Inside a mechanical bird, small brass levers swing on the side of a frame plate, and each needs a pivot that also keeps it from falling off. The plate is 0.6 mm thick with a 1.0 mm hole; the lever is 0.6 mm thick with a 1.3 mm bore and lies against the plate. It swings up to 14 degrees each way, several times a second, under less than 1 N. Feathers cover the place for good, so the pivot may not work loose, and heat near the lever is unwelcome. Three go into each product, 900 a year.

A permanent pivot without heat means a rivet: a shouldered pin whose tail is closed behind the plate. Soft C10C steel spreads without cracking and still runs well against brass. At 900 a year I turn it from bar, as heading tools wouldn't pay.

The journal is 1.2 mm across, 0.1 mm smaller than the lever's bore. It's 0.8 mm long for a 0.6 mm lever, so riveting can't pinch the lever. A 2 mm head, 0.4 mm thick, holds the lever on.

The 0.95 mm shank passes the plate's hole, and the journal's shoulder has to stop against the plate. So I leave the journal's edge sharp there, and it seats on a flat ring (1.2 - 1.0) / 2 = 0.1 mm wide. A 0.1 mm bevel, like the head's, would narrow the journal's end to 1.2 - 2 × 0.1 = 1.0 mm, just the width of the hole, and riveting could wedge it up to 0.1 mm into the plate. Behind the plate the tail is spread to 1.5 mm across and 0.25 mm high. The load is slight: 1 / (1.2 × 0.6) = 1.4 MPa on the journal.

The model, in build123d:

```python
"""Bird pin."""

from build123d import *

FRAME_T = 0.6


def outline(points, plane=Plane.XY):
    """A closed outline; a third number rounds that corner."""
    with BuildSketch(plane) as sketch:
        Polygon(*[p[:2] for p in points], align=None)
        for x, y, *radius in points:
            if radius:
                fillet(sketch.vertices().sort_by_distance((x, y, 0))[0], radius[0])
    return sketch.sketch


def stepped(z, steps, bore=0, edge=0.2, lead=0):
    """The half section of a turned piece that rises from z in steps (diameter, up to z), with broken edges; lead: a larger chamfer at both ends."""
    radii, points = [0, *[d / 2 for d, _ in steps], 0], [(bore / 2, z)]
    for (d, top), below, above in zip(steps, radii, radii[2:]):
        r, (low, high) = d / 2, [edge if beside else max(edge, lead) for beside in (below, above)]
        points += [(r - low, z), (r, z + low)] if r > below + low + 0.01 else [(r, z)]
        points += [(r, top - high), (r - high, top)] if r > above + high + 0.01 else [(r, top)]
        z = top
    return points + [(bore / 2, z)]


def half(profile):
    return outline(profile, Plane.XZ)


BIRD_PIN_STEPS, BIRD_PIN_RIVET = [(0.95, 0), (1.2, 0.8), (2, 1.2)], (1.5, 0.25)
BIRD_PIN = stepped(-FRAME_T - BIRD_PIN_RIVET[1], [(BIRD_PIN_RIVET[0], -FRAME_T), *BIRD_PIN_STEPS], edge=0.1)
BIRD_PIN[7:9] = [(BIRD_PIN_STEPS[1][0] / 2, 0)]  # in place of the bevel's two corners: the journal's sharp edge seats flat on the plate
profile = BIRD_PIN

with BuildPart() as piece:
    revolve(half(profile))

result = piece.part
```
